The back of a floor saw's control tower needs a removable cover, taken off to reach battery, fuses and oil. Two posts lean back 8°, 313 mm either side of centre, between side sheets 666 mm apart. Measured up the posts from their feet, each has M6 threads at 120 and 480 mm. The control panel, 5 mm thick and rising forward at 18° to the floor, ends 590 mm up and 19 mm ahead of the posts' rear faces; flat bars beneath it run on past its edge. A power inlet with a 110 × 106 mm flange is fixed to the frame, 220 mm left of centre and 395 mm up, and must stay in place with its cable. Electrical gear inside gives off heat. The saw stands in rain. Quantity: 150 a year.

The inlet stays on the frame, so the cover needs only a window that passes over it. That is 116 × 112 mm, 3 mm clear all round, and no lead is attached to the cover.

It is one 3 mm S235 sheet, 665 mm wide, laser-cut, folded once and powder coated. The top turns forward in a lip about 22 mm long that follows the control panel's slope. It ends 1 mm behind the panel and rests on the bars, which closes the gap above the posts.

Four 7 mm holes take M6 screws into the posts, so it comes off from outside with one tool. Six slots, 8 mm high and 308 mm long, let air in low down. They have no louvres, so driven spray can enter there.

The part in OpenSCAD (millimetres):

```openscad
// Rear cover.

$fn = 96;

SIDES = [-1, 1];

PLATE = 6;
SHEET = 3;
SHEET_R = 3.5;
DECK = 305;
TAIL = -277;
INSIDE = 333;
POST = 40;
PANEL = 5;
BACK_LEAN = 8;
SLOPE = 18;
POST_Y = INSIDE - POST / 2;
PANEL_HALF = INSIDE - 0.5;
BACK = [TAIL, DECK + PLATE];  // x, z
CONSOLE = [0, 1011];          // x, z
BACK_BOLTS = [120, 480];
CONSOLE_X = [-358, 64];
SOCKET_AT = [220, 395];
SOCKET_FLANGE = [110, 106];
SOCKET_ROOM = 3;
eps = 0.01;

// An x, z point leaned back by an angle
function lean(p, a) = [p.x * cos(a) - p.y * sin(a), p.x * sin(a) + p.y * cos(a)];

// Points of an arc about c, from angle a to angle b
function arc(c, r, a, b, n = 24) =
    [for (i = [0:n]) let (t = a + (b - a) * i / n) c + r * [cos(t), sin(t)]];

end = lean(CONSOLE + lean([CONSOLE_X[0] - 1, SHEET - PANEL], SLOPE) - BACK, -BACK_LEAN);
tilt = SLOPE - BACK_LEAN;
corner = [-SHEET, end.y - (end.x + SHEET) * tan(tilt)];
inner_end = [end.x + SHEET * sin(tilt), end.y - SHEET * cos(tilt)];

// Common centre of the inner and outer bend radii
bend = [SHEET_R, corner.y - (SHEET + SHEET_R) * cos(tilt) / (1 + sin(tilt))];

// Bent sheet
module cover() {
    rotate([90, 0, 0])
        linear_extrude(2 * PANEL_HALF, center = true)
            polygon(concat(
                [end],
                arc(bend, SHEET_R + SHEET, 90 + tilt, 180),
                [[-SHEET, 10], [0, 10]],
                arc(bend, SHEET_R, 180, 90 + tilt),
                [inner_end]
            ));
}

// Cuts a y, z outline through the back of the sheet
module through_sheet() {
    translate([-SHEET - eps, 0, 0])
        rotate([90, 0, 90])
            linear_extrude(SHEET + 2 * eps)
                children();
}

// Bolt holes, socket opening and vent slots
module bolts() {
    for (s = SIDES, z = BACK_BOLTS)
        translate([s * POST_Y, z])
            circle(d = 7);
}

module socket() {
    translate(SOCKET_AT)
        offset(r = SOCKET_ROOM)
            square(SOCKET_FLANGE, center = true);
}

module vents() {
    for (z = [60:24:199])
        hull()
            for (s = SIDES)
                translate([s * 300 / 2, z])
                    circle(d = 8);
}

difference() {
    cover();
    through_sheet() {
        bolts();
        socket();
        vents();
    }
}
```
